- Visible half of the handle of a car charging connector, used with one hand, often gloved.
- Datum: centre of the spigot's round opening in the front face. The centre line runs back 62 mm, bends 30 degrees downward on a 55 mm radius and ends at 180 mm along it. The halves meet in the plane of that line.
- Lower half: rim 27.5 mm above and 33.5 below the line at the front, 22 and 21 at 128 mm, 17 and 17 at the end. It has a tongue 0.9 wide and 1.1 high. Its 2.9 mm tapping screws stand at (28, 18), (28, -23), (112, ±11) and (160, ±11), along and across the line, and reach 6.5 mm into this half.
- Nose: 48 mm spigot, 3.4 long, with a 48 x 1.5 O-ring. A plate behind it has a 2.5 mm slot at the side, to stop rotation.
- Tail: a rubber cable sleeve, 19.8 mm, and a collar of 23.9 mm bore that hoops both halves.
- 150 N cable pull, rain, -25 to +50 °C.

The handle is knocked about in frost and wraps mains contacts, which points to PC-ABS V0. Injection moulding gives the curved skin, an even 3 mm thick, with the whole inside formed by one core.

- **Front:** the wall's opening is 48.3 mm, with a step to 50.3 that squeezes the O-ring to 1.15 mm. A 2 mm rib enters the plate's slot.
- **Seam:** a groove 1.2 wide and 1.5 deep takes the tongue and leaves room for sealant along back and belly.
- **Screws:** six bosses, 6.2 mm at the seam, are cored down to the skin or nearly so, which avoids thick spots to sink on the visible side.
- **Tail:** a half neck, 24 mm across, is bored 19 mm to squeeze the rubber sleeve. Small barbs catch the collar.
- **Hand:** the grip is about 43 mm deep, with eleven slanted grooves 0.7 mm deep for wet fingers.

The part in FreeCAD (millimetres):

```python
"""Upper shell. The origin is the brief's datum: x runs back, y is the brief's up, and z rises from the seam to the visible skin."""

import FreeCAD as App
import Part
from FreeCAD import Vector
from math import cos, radians, sin, tan

DRAFT, PIN_DRAFT = 1, 0.6
SPIGOT_D = 48
KEY_W = 2
HEAD_L, BEND_R, BEND, HANDLE_L, SHELL = 62, 55, 30, 180, 3
SECTIONS = [  # along the spine, back, belly, half width, fullness of the back
    (0, 27.5, 33.5, 33.5, 2.7), (18, 28, 33.5, 33, 2.7), (36, 28.5, 32, 31.5, 2.7), (54, 28, 28.5, 28.5, 2.7),
    (72, 25.5, 23.5, 24.5, 2.6), (90, 23.5, 21, 22, 2.5), (109, 22.5, 21, 21, 2.4), (128, 22, 21, 21, 2.3),
    (147, 21.5, 21, 21, 2.2), (165, 20.5, 20.5, 20.5, 2), (HANDLE_L, 17, 17, 17, 2)]
GRIP_FROM, GRIP_PITCH, GRIPS, GRIP_DEPTH = 104, 5.5, 11, 0.7
CREASES = [((6, 11), (42, 10), (84, 1)), ((6, 18), (44, 16), (87, 7)), ((6, 23.5), (44, 23), (90, 11)), ((103, 3), (131, -13), (159, -30))]
SHELL_SCREWS = [(28, 18), (28, -23), (112, 11), (112, -11), (160, 11), (160, -11)]  # along the spine and across it
NECK_D = 24
NECK_L = 10
BARB_Z = 7.5
RELIEF_D = 19
Y, Z = Vector(0, 1, 0), Vector(0, 0, 1)


def post(d, root, tip, at):
    """Round posts or cored holes along z, d across at the tip and wider at the root."""
    radii = (d / 2 + abs(tip - root) * tan(radians(PIN_DRAFT)), d / 2)
    low, high = radii if tip > root else radii[::-1]
    return Part.makeCompound([Part.makeCone(low, high, abs(tip - root), Vector(p.x, p.y, min(root, tip))) for p in at])


def pilot(screw_d, mouth, floor, at):
    """Cored holes for tapping screws."""
    return post(0.82 * screw_d - 2 * abs(floor - mouth) * tan(radians(PIN_DRAFT)), mouth, floor, at)


def pad(length, width, root, tip, x=0):
    """A pad along z that has the outline at its root and narrows toward its tip."""
    wires = []
    for z, inset in ((root, 0), (tip, abs(tip - root) * tan(radians(DRAFT)))):
        a, b = length / 2 - inset, width / 2 - inset
        wires.append(Part.makePolygon([Vector(x + i * a, j * b, z) for i, j in ((-1, -1), (1, -1), (1, 1), (-1, 1), (-1, -1))]))
    return Part.makeLoft(wires, True, True)


def turned(*points):
    """Revolves a profile of (diameter, z) about z."""
    profile = [Vector(d / 2, 0, z) for d, z in points]
    return Part.Face(Part.makePolygon(profile + profile[:1])).revolve(Vector(), Z, 360)


def spine(along, across=0):
    """A place on the handle's centre line: straight head, bend, straight grip."""
    bend = radians(BEND) * BEND_R
    turn = min(max(along - HEAD_L, 0), bend)
    pivot = App.Placement(Vector(HEAD_L, -BEND_R, 0), App.Rotation(Z, -BEND * turn / bend))
    return pivot * App.Placement(Vector(along - HEAD_L - turn, BEND_R + across, 0), App.Rotation())


def handle_form(inset=0):
    """Half of the handle's solid, inset from its skin."""
    wires = []
    for along, back, belly, half, full in SECTIONS:
        end = (along == 0) - (along == HANDLE_L)
        angles = [radians(a) for a in (0, 15, 40, 65)]
        points = [Vector(0, (back - inset) * cos(a) ** (2 / full), (half - inset) * sin(a) ** (2 / full)) for a in angles]
        points += [Vector(0, 0, half - inset)]
        points += [Vector(0, (inset - belly) * cos(a), (half - inset) * sin(a)) for a in angles[::-1]]
        arch = Part.BSplineCurve()
        arch.interpolate(Points=points, InitialTangent=Vector(0, -0.03, 1), FinalTangent=Vector(0, -0.03, -1))
        wire = Part.Wire([arch.toShape(), Part.LineSegment(points[-1], points[0]).toShape()])
        wire.Placement = spine(along + end * inset) * App.Placement(Vector(), App.Rotation(Y, end * PIN_DRAFT))
        wires.append(wire)
    return Part.makeLoft(wires, True, False, False, 8)


def shell_screws():
    return [spine(*at).Base for at in SHELL_SCREWS]


def shell_seam(width):
    """The middle of a shell's rim, for tongue and groove; on back and belly it runs from the nose's O-ring to the bend relief."""
    outer, inner = (min(handle_form((SHELL + side * width) / 2).Faces, key=lambda f: f.CenterOfMass.z) for side in (-1, 1))
    return outer.cut(inner)


NECK = spine(HANDLE_L) * App.Placement(Vector(), App.Rotation(Y, 90))


def shell_bores():
    """The seat for the nose's spigot and its O-ring, and the bore for the bend relief."""
    seal, spigot = SPIGOT_D + 2.3, SPIGOT_D + 0.3
    front = turned((0, -5), (seal, -5), (seal, 2.22), (spigot, 2.2), (spigot, SHELL + 1.5), (0, SHELL + 1.5))
    relief = Part.makeCylinder(RELIEF_D / 2, 2 * NECK_L, Vector(0, 0, -NECK_L / 2))
    return [front.rotated(Vector(), Y, 90), relief.transformed(NECK.toMatrix())]


def straight_slot(length, width):
    """A slot along x, centred on the origin."""
    r = width / 2
    x = length / 2 - r
    return Part.Face(Part.Wire([
        Part.LineSegment(Vector(-x, -r, 0), Vector(x, -r, 0)).toShape(),
        Part.Arc(Vector(x, -r, 0), Vector(x + r, 0, 0), Vector(x, r, 0)).toShape(),
        Part.LineSegment(Vector(x, r, 0), Vector(-x, r, 0)).toShape(),
        Part.Arc(Vector(-x, r, 0), Vector(-x - r, 0, 0), Vector(-x, -r, 0)).toShape()]))


def arc_slot(crease, width):
    """A slot with round ends along an arc through three points."""
    start, mid, end = (Vector(x, y, 0) for x, y in crease)
    circle = Part.Circle(start, mid, end)
    centre, ratio = circle.Center, width / 2 / circle.Radius
    outer = [centre + (p - centre) * (1 + ratio) for p in (start, mid, end)]
    inner = [centre + (p - centre) * (1 - ratio) for p in (start, mid, end)]
    axis = Z if (mid - start).cross(end - mid).z > 0 else Vector(0, 0, -1)
    first = start - axis.cross(start - centre) * ratio
    last = end + axis.cross(end - centre) * ratio
    return Part.Face(Part.Wire([
        Part.Arc(*outer).toShape(),
        Part.Arc(outer[2], last, inner[2]).toShape(),
        Part.Arc(*inner[::-1]).toShape(),
        Part.Arc(inner[0], first, outer[0]).toShape()]))


def shell():
    slots = []
    for k in range(GRIPS):
        place = spine(GRIP_FROM + k * GRIP_PITCH, 2) * App.Placement(Vector(), App.Rotation(Z, 55))
        slots.append(straight_slot(16, 1.8).transformed(place.toMatrix()))
    for crease in CREASES:
        slots.append(arc_slot(crease, 1.4))
    grooves = Part.makeCompound([s.translated(Vector(0, 0, 8)).extrude(Vector(0, 0, 30)) for s in slots])
    grooves = grooves.cut(handle_form(GRIP_DEPTH))

    # the collar snaps over two opposed barbs on each shell
    neck = turned((0, BARB_Z), (NECK_D + 0.7, BARB_Z), (NECK_D - 0.4, NECK_L), (0, NECK_L))
    neck = neck.common(Part.makeBox(6, 2 * NECK_D, NECK_L, Vector(-3, -NECK_D, 0)))
    neck = neck.fuse(turned((0, -1), (NECK_D, -1), (NECK_D, BARB_Z), (NECK_D - 1, NECK_L), (0, NECK_L)))

    tip = NECK * App.Placement(Vector(0, 0, NECK_L - 0.1), App.Rotation(Y, -DRAFT))
    beyond = Part.makeBox(80, 80, 20, Vector(-40, -40, 0)).transformed(tip.toMatrix())
    below = Part.makeBox(400, 400, 100, Vector(-100, -200, -100))
    half = neck.transformed(NECK.toMatrix()).cut(beyond).cut(below)
    half = half.fuse(handle_form())
    half = half.cut(handle_form(SHELL))
    half = half.cut(grooves)
    half = half.fuse(pad(6, KEY_W, 31.5, 25.5, SHELL + 2))  # keys the retainer
    for bore in shell_bores():
        half = half.cut(bore)
    return half


bosses = post(6.2, 34, 0, shell_screws())
bosses = bosses.cut(pilot(2.9, 0, 24, shell_screws()))
bosses = bosses.common(handle_form(SHELL / 2))

upper = shell().fuse(bosses).removeSplitter()
upper = upper.cut(shell_seam(1.2).extrude(Vector(0, 0, 1.5)))

result = upper
Part.show(result)
```
